- Guides the stem of a small piston, seats its return spring and keeps the piston from falling out. Depths count inward from the floor of the pocket where the piston leaves the body.
- Body: hardened steel with a ground hole, 20 mm. Nothing may stand above the pocket's floor, and there is no room for screws.
- Piston: stem 13.93 mm. Its head is 19.98 mm across, and the head's outer face moves between depths 9.8 and 12 mm.
- Spring round the stem: 16.8 mm outside, pressing with up to 20 N against the bush. It needs at least 6.5 mm of length at full stroke.
- Side load from the stem: up to 1.1 kN as the piston is released.
- Greased rarely; some coolant gets in.
- 6,000 a year.

Steel sliding on steel with little grease could seize, so the bush is phosphor bronze. It is turned and bored in one chucking, which keeps the bore true to the outside.

With no room for screws it is held by a press fit: 20.04 ± 0.01 mm in a 20 mm hole. Pressing closes the 14 mm bore by about 0.03 mm, which still leaves the stem 0.04 mm of play.

The length of 9.3 mm stops 0.5 mm short of the piston's head at full stroke. A 17.3 mm counterbore takes the spring and leaves a 3 mm land as guide and seat, so the spring keeps 6.8 mm. Less its chamfer the land guides over 2.7 mm: 1.1 kN / (14 × 2.7) = 29 MPa. The outside edge of the inner end has a 0.3 mm chamfer to start the press.

The model, in CadQuery:

```python
"""Guide bush. Its inner end lies at z = 0 and z counts outward, so the pocket's floor is at z = BUSH_L."""

import cadquery as cq

HEAD_D = 20
STEM_D = 14
BUSH_L, BUSH_LAND, BUSH_EDGE, BUSH_PRESS = 9.3, 3, 0.3, 0.04  # pressed in flush with the pocket's floor
SPRING_BORE_D = 17.3

bush = (
    cq.Workplane("XY")
    .circle((HEAD_D + BUSH_PRESS) / 2)
    .extrude(BUSH_L)
    .faces("<Z")
    .workplane()
    .cboreHole(STEM_D, SPRING_BORE_D, BUSH_L - BUSH_LAND)
)
# rim
bush = bush.faces("<Z").edges(cq.selectors.RadiusNthSelector(-1)).chamfer(BUSH_EDGE)
# seat
bush = (
    bush.faces("%PLANE")
    .faces("<Z[1]")
    .edges(cq.selectors.RadiusNthSelector(0))
    .chamfer(BUSH_EDGE)
)

result = bush
```
